Across the upper back of a reception robot lies a coloured trim panel, set flush in a recess 3.15 mm deep in the rear shell, with nothing showing outside. Take the middle of its lower edge as the height datum and the robot's shoulder seam as the depth datum: across, behind the seam and up, the lower edge runs through (0, 98, 0), (80, 89, 24), (111, 75, 59), (128, 58, 94) and (137, 0, 120), and the upper edge, along a collar, through (0, 92, 104), (45, 80, 124), (57, 58, 141) and (62, 0, 151). Screws of 2.9 mm reach it from inside the shell on the centre line 32 mm up and at 80 mm to each side 72 mm up, each through the floor of a cup of 7.4 mm bore that is sunk in the recess, and these floors lie 85 mm behind the seam in the middle and 76 mm at the sides; people will lean a hand on it with 30 N or so, indoors, and we need 1,000 a year.

The panel wraps from the back over both shoulders to the seam, so its curve changes all the way. Bent sheet can't follow that; an ABS moulding can, and it takes its colour right through.

Three screws hold the back of the panel, and the recess locates the edges. One holds the middle of the lower edge and two hold the sides, below the shoulders. Each enters a 6 mm boss with a 2.3 mm hole, into which it forms its own thread. All three bosses point straight forward, which is also the way that the mould opens.

The screws don't hold the ends over the shoulders: from the side screws these run on almost 90 mm forward to the seam, and with screws alone they could lift there. So a strip of double-sided tape, 12 mm wide and 0.25 mm thick, holds the panel to the recess floor across each shoulder, 40 mm behind the seam. There the panel, pushed straight forward into its recess, comes down on the tape; close to the seam it would scrape along it. A panel that has been taken off needs new tape.

I make the wall 2.9 mm, so the panel hangs 0.25 mm clear of the recess floor, which leaves room for the tape, and lies flush even if the floor is slightly uneven. A hand's 30 N reaches the shell through the bosses and the tape, or bends the panel onto it between them.

It ends 0.4 mm short of the shoulder seam and 0.15 mm inside each other edge line.

The model, in build123d:

```python
"""Back yoke. The middle of its lower edge is at z = 780; y = 0 is the shoulder seam, and the panel lies towards +y.

The edge lists give depths away from the seam as negative, for front and rear panels alike.
"""

import math
from functools import cache
from itertools import accumulate
from build123d import *

BODY_ROWS = [
    (40, 229, 229, 229, 2.7), (90, 227, 225, 225, 2.7), (130, 223, 218, 219, 2.7), (165, 216, 208, 209, 2.7),
    (197, 208, 196, 197, 2.65), (220, 201, 187, 188, 2.65), (257, 187, 173, 172, 2.65), (293, 170, 160, 156, 2.65),
    (330, 151, 147, 140, 2.65), (367, 134, 136, 127, 2.65), (403, 123, 127, 117, 2.65), (440, 118, 121, 110, 2.65),
    (480, 119, 117, 106, 2.6), (540, 123, 114, 102, 2.6), (620, 131, 112, 99, 2.6), (720, 145, 111, 98, 2.55),
    (800, 157, 105, 98, 2.55), (850, 160, 95, 97, 2.55), (880, 152, 86, 93, 2.5), (900, 137, 77, 86, 2.45),
    (916, 112, 66, 74, 2.35), (928, 73, 52, 55, 2.3), (935, 48, 41, 42, 2.2), (941, 28, 28, 28, 2.1)]
BAND_EDGE = [(0, -130, 387), (34, -128, 391), (67, -116, 403), (90, -94, 422), (104, -70, 446), (113, -48, 478), (119, -33, 530),
             (127, -25, 610), (139, -22, 700), (152, -23, 780), (157, -24, 822), (158, -17, 843), (160, 0, 851), (160, 12, 852)]
CHEST_EDGE = [(0, -118, 472), (32, -116, 476), (54, -110, 489), (74, -100, 513), (92, -87, 550), (106, -74, 598), (121, -62, 659),
              (133, -53, 720), (145, -47, 781), (151, -40, 830), (154, -29, 856), (156, -13, 865), (157, 0, 867), (157, 12, 868)]
BIB_EDGE = [(0, -112, 681), (29, -111, 684), (52, -108, 693), (71, -103, 708), (86, -98, 733), (101, -90, 769), (112, -82, 806),
            (123, -70, 849), (131, -51, 880), (136, -25, 895), (137, 0, 900), (137, 12, 901)]
COLLAR_EDGE = [(0, -98, 841), (16, -97, 843), (30, -95, 850), (43, -91, 862), (53, -83, 880), (59, -70, 903), (61, -51, 920),
               (62, -25, 929), (62, 0, 931), (62, 12, 932)]
YOKE_EDGE = [(0, -98, 780), (40, -97, 785), (80, -89, 804), (111, -75, 839), (128, -58, 874), (135, -34, 893), (137, 0, 900), (137, 12, 901)]
NAPE_EDGE = [(0, -92, 884), (24, -89, 889), (45, -80, 904), (57, -58, 921), (61, -28, 929), (62, 0, 931), (62, 12, 932)]
PANEL_WALL = 2.9  # leaves 0.25 over the recess floor, for the tape across each shoulder
SEAM, SIDE_SEAM = 0.15, 0.4  # half the gap between two covers, and between the front and rear ones
FAR = 1500
UP = (0, 0, 1)
LEFT = (1, 0, 0)
AHEAD = (0, -1, 0)


def both(*spots):
    """The spots and their mirror images about the centre line."""
    return [(way * x, *rest) for x, *rest in spots for way in ((1, -1) if x else (1,))]


def polar(radius, degrees):
    return radius * math.cos(math.radians(degrees)), radius * math.sin(math.radians(degrees))


NECK_HOLE = 77.4
GRILLE_Z, GRILLE_RADII, GRILLE_SLOTS, GRILLE_SLOT = 770, (26, 35), 48, 1.5
GRILLE_RINGS, GRILLE_HOLE = [(22, 36), (17.5, 28), (13, 20), (8.5, 12)], 1.5  # radius and number of the holes inside the slots
WINDOW_Z = 624
WINDOW_SIZE = (19, 85)
WINDOW_SEAT = -108
WINDOW_LAP = 4
PILOT = 2.3
BOSS_D = 6
BOSS_LENGTH = 9
PANEL_SCREWS = {  # x and z
    "band": both((0, 428), (62, 440)), "chest": both((35, 520), (66, 620), (110, 730)), "bib": both((45, 712), (85, 850)),
    "collar": both((22, 872)), "yoke": both((0, 812), (80, 852)), "nape": both((18, 902))}
FRONT_PANELS = ("band", "chest", "bib", "collar")


def evened(rows, count):
    """Rows at even steps, on curves that pass through the given ones and never overshoot them."""
    steps = [math.hypot(b[0] - a[0], max(abs(v - u) for u, v in zip(a[1:], b[1:]))) for a, b in zip(rows, rows[1:])]
    rates = [[(v - u) / h for u, v in zip(a, b)] for a, b, h in zip(rows, rows[1:], steps)]
    slopes = [rates[0], *([2 * p * q / (p + q) if p * q > 0 else 0 for p, q in zip(a, b)] for a, b in zip(rates, rates[1:])), rates[-1]]
    out = []
    for i in range(count):
        s, k = i * sum(steps) / (count - 1), 0
        while k < len(steps) - 1 and s > steps[k]:
            s, k = s - steps[k], k + 1
        t, h = s / steps[k], steps[k]
        out.append([(1 + 2 * t) * (1 - t) ** 2 * a + t * (1 - t) ** 2 * h * p + t * t * (3 - 2 * t) * b + t * t * (t - 1) * h * q
                    for a, b, p, q in zip(rows[k], rows[k + 1], slopes[k], slopes[k + 1])])
    return out


def oval(fullness, count, degrees=360):
    """Points round a superellipse of unit size."""
    turns = [math.radians(degrees * k / count) for k in range(count + (degrees < 360))]
    reach = [(abs(math.cos(t)) ** fullness + abs(math.sin(t)) ** fullness) ** (-1 / fullness) for t in turns]
    return [(r * math.cos(t), r * math.sin(t)) for r, t in zip(reach, turns)]


def lofted(sections, inset=0, closed=False):
    """A smooth solid through sections of points (anticlockwise, rising in z), its skin moved in by inset."""
    wires, last, n = [], len(sections) - 1, len(sections[0])
    for i, row in enumerate(sections):
        points = []
        for j, p in enumerate(row):
            along = row[(j + 1) % n] - row[j - 1] if closed else row[min(j + 1, n - 1)] - row[max(j - 1, 0)]
            up = sections[min(i + 1, last)][j] - sections[max(i - 1, 0)][j]
            points.append(p - along.cross(up).normalized() * inset)
        if i in (0, last):
            level = sum(p.Z for p in points) / n
            points = [Vector(p.X, p.Y, level) for p in points]
        curve = Edge.make_spline(points, periodic=closed, parameters=list(range(n + closed)))
        wires.append(Wire([curve] if closed else [curve, Edge.make_line(points[-1], points[0])]))
    return Solid.make_loft(wires)


@cache
def body(side, inset=0):
    """The front (-1) or rear (1) half of skirt and torso. It starts a tenth of its depth beyond the seam, which gives it draft."""
    sections = []
    for z, half, front, rear, fullness in evened(BODY_ROWS, 52):
        depth = rear if side > 0 else front
        past = max(depth / 10, 6)
        sections.append([Vector(side * half * u, side * ((depth + past) * v - past), z) for u, v in oval(fullness, 20, 180)])
    return lofted(sections, inset)


def box(x=(-FAR, FAR), y=(-FAR, FAR), z=(-FAR, FAR)):
    return Solid.make_box(x[1] - x[0], y[1] - y[0], z[1] - z[0], Plane((x[0], y[0], z[0])))


def within(edge, grow=0, side=-1):
    """All that lies inside and above a panel's edge. It widens away from the seam, so that it cuts the skin nearly square."""
    low = edge[0][2] + 8
    across, up = (200, 900) if low < 600 else (300, 300)
    half = [Vector(x * across / (across - y), low + (z - low) * up / (up - y)) for x, y, z in edge]
    line = [Vector(-p.X, p.Y) for p in half[:0:-1]] + half
    chords = [b - a for a, b in zip(line, line[1:])]
    ways = [(a.normalized() + b.normalized()).normalized() for a, b in zip(chords[:1] + chords, chords + chords[-1:])]
    line = [p + Vector(way.Y, -way.X) * grow for p, way in zip(line, ways)]
    ends = [line[-1], line[-1] + Vector(30, 8), Vector(line[-1].X + 30, 1000), Vector(line[0].X - 30, 1000), line[0] + Vector(-30, 8), line[0]]
    wires = []
    for y in (-160, 30):
        curve, corners = ([Vector(p.X * (across - y) / across, -side * y, low + (p.Y - low) * (up - y) / up) for p in points] for points in (line, ends))
        wires.append(Wire([Edge.make_spline(curve, parameters=[0, *accumulate(c.length for c in chords)]), *map(Edge.make_line, corners, corners[1:])]))
    return Solid.make_loft(wires, ruled=True)


def at(point, way=UP, x=None):
    """The place at point whose z runs along way."""
    return Location(Plane(origin=point, z_dir=way, x_dir=x))


def rod(start, way, d, length, draft=0):
    """A cylinder from start along way; with draft it narrows, with a negative draft it widens."""
    if not draft:
        return Solid.make_cylinder(d / 2, length, Plane(origin=start, z_dir=way))
    return Solid.make_cone(d / 2, d / 2 - length * math.tan(math.radians(draft)), length, Plane(origin=start, z_dir=way))


def pad(start, way, size, radius, length, draft=0):
    """A prism with round corners, size[0] along x, from start along way; draft as for a rod."""
    plane = Plane(origin=start, x_dir=LEFT, z_dir=way)
    less = length * math.tan(math.radians(draft))
    ends = [(face := Face.make_rect(size[0] - 2 * k, size[1] - 2 * k)).fillet_2d(radius - k, face.vertices()) for k in (0, less)]
    if not draft:
        return Solid.extrude(plane * ends[0], Vector(way) * length)
    return Solid.make_loft([(plane * ends[0]).outer_wire(), (plane.offset(length) * ends[1]).outer_wire()], ruled=True)


@cache
def skin(x, z, side, inset=0):
    """How far from the seam the body's skin lies at x and z."""
    rows = evened(BODY_ROWS, 500)

    def depth(x, z):
        _, half, front, rear, fullness = min(rows, key=lambda row: abs(row[0] - z))
        deep = rear if side > 0 else front
        past = max(deep / 10, 6)
        return (deep + past) * (1 - abs(x / half) ** fullness) ** (1 / fullness) - past
    return depth(x, z) - inset * math.hypot(1, (depth(x + 5, z) - depth(x - 5, z)) / 10, (depth(x, z + 5) - depth(x, z - 5)) / 10)


def half_space(side):
    return box(y=(SIDE_SEAM, FAR) if side > 0 else (-FAR, -SIDE_SEAM))


PANEL_EDGES = {"band": (BAND_EDGE, CHEST_EDGE), "chest": (CHEST_EDGE, BIB_EDGE), "bib": (BIB_EDGE, COLLAR_EDGE), "collar": (COLLAR_EDGE, None),
               "yoke": (YOKE_EDGE, NAPE_EDGE), "nape": (NAPE_EDGE, None)}


def panel_side(name):
    return -1 if name in FRONT_PANELS else 1


def boss_ends(name):
    """Where the bosses behind a panel end."""
    side = panel_side(name)
    return [Vector(x, side * round(skin(abs(x), z, side, PANEL_WALL) - BOSS_LENGTH - 1.5), z) for x, z in PANEL_SCREWS[name]]


def neck_bore():
    return rod((0, 0, 905), UP, NECK_HOLE, 45)


def window_pad(grow, start, length, draft=0):
    return pad((0, start, WINDOW_Z), AHEAD, [s + 2 * grow for s in WINDOW_SIZE], WINDOW_SIZE[0] / 2 + grow - 0.1, length, draft)


def panel_openings(name):
    """What is cut right through a panel."""
    if name == "bib":
        slot = box(GRILLE_RADII, (-GRILLE_SLOT / 2, GRILLE_SLOT / 2), (95, 120))
        slots = [Rot(0, 0, 360 * (k + 0.5) / GRILLE_SLOTS) * slot for k in range(GRILLE_SLOTS)]
        pins = [rod((*polar(radius, 360 * (k + 0.5) / count), 95), UP, GRILLE_HOLE, 25) for radius, count in GRILLE_RINGS for k in range(count)]
        return [at((0, 0, GRILLE_Z), AHEAD, LEFT) * opening for opening in slots + pins]
    if name == "chest":
        return [window_pad(0.2, WINDOW_SEAT + 1, 10, 0.5)]
    return [] if PANEL_EDGES[name][1] else [neck_bore()]


@cache
def panel_room(name):
    """The room behind a panel, round its screw bosses."""
    side = panel_side(name)
    out, ends = Vector(0, side, 0), boss_ends(name)
    seat = [window_pad(WINDOW_LAP + 1, WINDOW_SEAT, 10, -3)] if name == "chest" else []
    return body(side, PANEL_WALL).cut(*(rod(p, out, BOSS_D, 30, -1) for p in ends), *seat).fuse(*(rod(p - out, out, PILOT, BOSS_LENGTH + 1) for p in ends))


name = "yoke"

side, (outer, inner) = panel_side(name), PANEL_EDGES[name]
with BuildPart() as piece:
    add(body(side) & half_space(side))
    add(within(outer, -SEAM, side), mode=Mode.INTERSECT)
    if inner:
        add(within(inner, SEAM, side), mode=Mode.SUBTRACT)
    add(panel_room(name), mode=Mode.SUBTRACT)
    if panel_openings(name):
        add(panel_openings(name), mode=Mode.SUBTRACT)

result = piece.part
```
